Wall between a prosthetic shank's drive and the battery ahead of it: it keeps splashes out and carries the battery's connector. 500 a year.

From the ankle axis, in mm:
- Frame fronts at 16 ahead, M2.5 threads 25 to either side, 54 and 92 up. The rear cover's edge meets the same plane, half-width 33.8 at 48 up, 34.7 at 66 and 35.4 from 84 up.
- Motor and deck reach 21 ahead up to 90, half-width 15.2. Above, a belt cap of half-width 10.3 comes to 17.2.
- Connector: back at 18, half-width 12.5, from 95.2 to 116.2; 2.2 mm tapping screws 14.5 to either side, 97.4 up.
- Battery guides pass 16 to 21 to either side, from 100 up.
- Top plate: underside 110.5, front at 17.6, half-width 31, with a channel of half-width 15.5 up to 116.
- Battery shelf: from 46 to 48 up, rear edge at 18.1, cut out round the wall's swelling. Under it a stop cover of half-width 33.7 starts at 16.1 ahead, ends at 46 up and shuts the room below the wall at the front and sides; its foot, 16 up, is open.

The battery needs all the room it can get.

To leave the battery its room, the wall is a 2 mm sheet flat on the frames, from 16 to 18 ahead, and swells only where the motor needs it: an arc of 20 mm radius that reaches 25 ahead and ends at 95 up, 2.3 mm clear of the deck.

Above it an opening of 22.6 mm lets the belt cap through, and the connector covers that by 1.2 mm a side. Bosses 4 mm deep behind the wall give its tapping screws 6 mm of plastic. Slots of 5.4 mm let the guides pass. Between opening and slots two tongues rise to 115.8 and shut the top plate's channel beside the connector. At the outer corners, lugs reach up to 116 in front of the plate's ends. They stand 1.3 mm proud of the sheet, to 19.3 ahead, and the battery has to leave them room from 27 to 33 to either side, from 108.3 up.

Four M2.5 screws are countersunk, so no head stands in the battery's way. PC-ABS is moulded in a tool that opens straight fore and aft, parted at the back; the swelling's roof slopes 3 degrees so that it draws.

The model, in CadQuery:

```python
"""Bay wall. Its two tongues shut the top plate's channel on either side of the connector."""

import math

import cadquery as cq

CLEARANCE = {2.5: 2.9, 3: 3.4, 4: 4.5, 5: 5.5, 6: 6.6}
SUNK_HEAD = 2.24
RELIEF_OUT = 21
FRAME_FRONT = 16
FRAME_TOP = 110.5
CAP_SCREW_X = 25
WALL_SCREWS = (54, 92)
WING_HALF = 31
WING_FRONT = 17.6
CHANNEL_HALF = 15.5
CHANNEL_TOP = 5.5
WALL = 2
COVER_ROWS = [(12, 33.7, -50, 2), (30, 33.7, -53, 2.15), (48, 33.8, -54.6, 2.25), (66, 34.7, -55.3, 2.3), (84, 35.4, -55.5, 2.3), (104, 35.4, -55.5, 2.3), (128, 35.4, -55.5, 2.3)]
BAY_FACE = FRAME_FRONT + WALL
BAY_HALF_TOP, BAY_HALF_BOTTOM, BULGE_CENTRE, BULGE_RADIUS, BULGE_TOP, BAY_NOTCH = 34.6, 33.7, 5, 20, 95, 11.3
BULGE_BLEND, ROOF_BLEND = 2, 1
LUG_IN, LUG_OUT, LUG_TOP = 27, 33, 116
SHELF_TOP = 48
GUIDE_IN = 16
GUIDE_BOTTOM = 100
DOCK_SCREWS = [(-14.5, 97.4), (14.5, 97.4)]


def bulge_plan(radius, face, blend):
    """An arc round the motor that blends into a strip of wall, whose front lies at y = face."""
    rise = face + blend - BULGE_CENTRE
    foot = math.sqrt((radius + blend) ** 2 - rise**2)
    share = radius / (radius + blend)
    x, y = foot * share, BULGE_CENTRE + rise * share
    return (
        cq.Workplane("XY", origin=(0, 0, SHELF_TOP - WALL))
        .moveTo(-BULGE_RADIUS, face - WALL)
        .lineTo(BULGE_RADIUS, face - WALL)
        .lineTo(BULGE_RADIUS, face)
        .lineTo(foot, face)
        .tangentArcPoint((x, y), relative=False)
        .threePointArc((0, BULGE_CENTRE + radius), (-x, y))
        .tangentArcPoint((-foot, face), relative=False)
        .lineTo(-BULGE_RADIUS, face)
        .close()
    )


def bulge(radius, top, face=FRAME_FRONT, blend=BULGE_BLEND + WALL, roof=0):
    """The bay wall's swelling over the motor, or the room in it; its roof slopes for draft."""
    above = (
        cq.Workplane("XY")
        .box(100, 100, 100, centered=(True, True, False))
        .rotate((0, 0, 0), (1, 0, 0), -3)
        .translate((0, BAY_FACE, top))
    )
    part = bulge_plan(radius, face, blend).extrude(BULGE_TOP).cut(above)
    if roof:
        part = part.faces(">Z").edges(">Y").fillet(roof)
    return part


top, slot_in, slot_out, slot_bottom = FRAME_TOP - 0.2, GUIDE_IN - 0.2, RELIEF_OUT + 0.2, GUIDE_BOTTOM - 0.2
right = [(BAY_HALF_BOTTOM, SHELF_TOP - WALL), (BAY_HALF_TOP, COVER_ROWS[3][0]), (BAY_HALF_TOP, top + 3), (LUG_OUT, LUG_TOP), (WING_HALF + 0.3, LUG_TOP), (WING_HALF + 0.3, top), (slot_out, top), (slot_out, slot_bottom), (slot_in, slot_bottom), (slot_in, top),
         (CHANNEL_HALF - 0.2, top), (CHANNEL_HALF - 0.2, top + CHANNEL_TOP), (BAY_NOTCH, top + CHANNEL_TOP), (BAY_NOTCH, BULGE_TOP - WALL)]
part = (
    cq.Workplane("XZ", origin=(0, FRAME_FRONT, 0))
    .polyline(right + [(-x, z) for x, z in reversed(right)])
    .close()
    .extrude(-WALL)
)
lugs = (
    cq.Workplane("XY", origin=(0, WING_FRONT + 0.2, top - WALL))
    .pushPoints([(side * (LUG_IN + LUG_OUT) / 2, 0) for side in (1, -1)])
    .box(LUG_OUT - LUG_IN, 1.5, LUG_TOP - top + WALL, centered=(True, False, False))
)
notch = cq.Workplane("XY", origin=(0, FRAME_FRONT, BULGE_TOP - WALL)).box(
    2 * BAY_NOTCH, WALL, 2 * WALL, centered=(True, False, False)
)
part = (
    part.union(lugs)
    .union(bulge(BULGE_RADIUS, BULGE_TOP, BAY_FACE, BULGE_BLEND))
    .cut(bulge(BULGE_RADIUS - WALL + 0.3, BULGE_TOP - 1.5, roof=ROOF_BLEND))
    .cut(notch)
)
for x, z in DOCK_SCREWS:
    boss = cq.Solid.makeCone(2.2, 2.3, 4, cq.Vector(x, FRAME_FRONT - 4, z), cq.Vector(0, 1, 0))
    part = part.union(cq.Workplane(obj=boss))

result = (
    part.copyWorkplane(cq.Workplane("ZX", origin=(0, BAY_FACE, 0)))
    .pushPoints([(z, x) for x, z in DOCK_SCREWS])
    .hole(1.7)
    .pushPoints([(z, side * CAP_SCREW_X) for side in (1, -1) for z in WALL_SCREWS])
    .cskHole(CLEARANCE[2.5], 2.5 * SUNK_HEAD, 90)
)
```
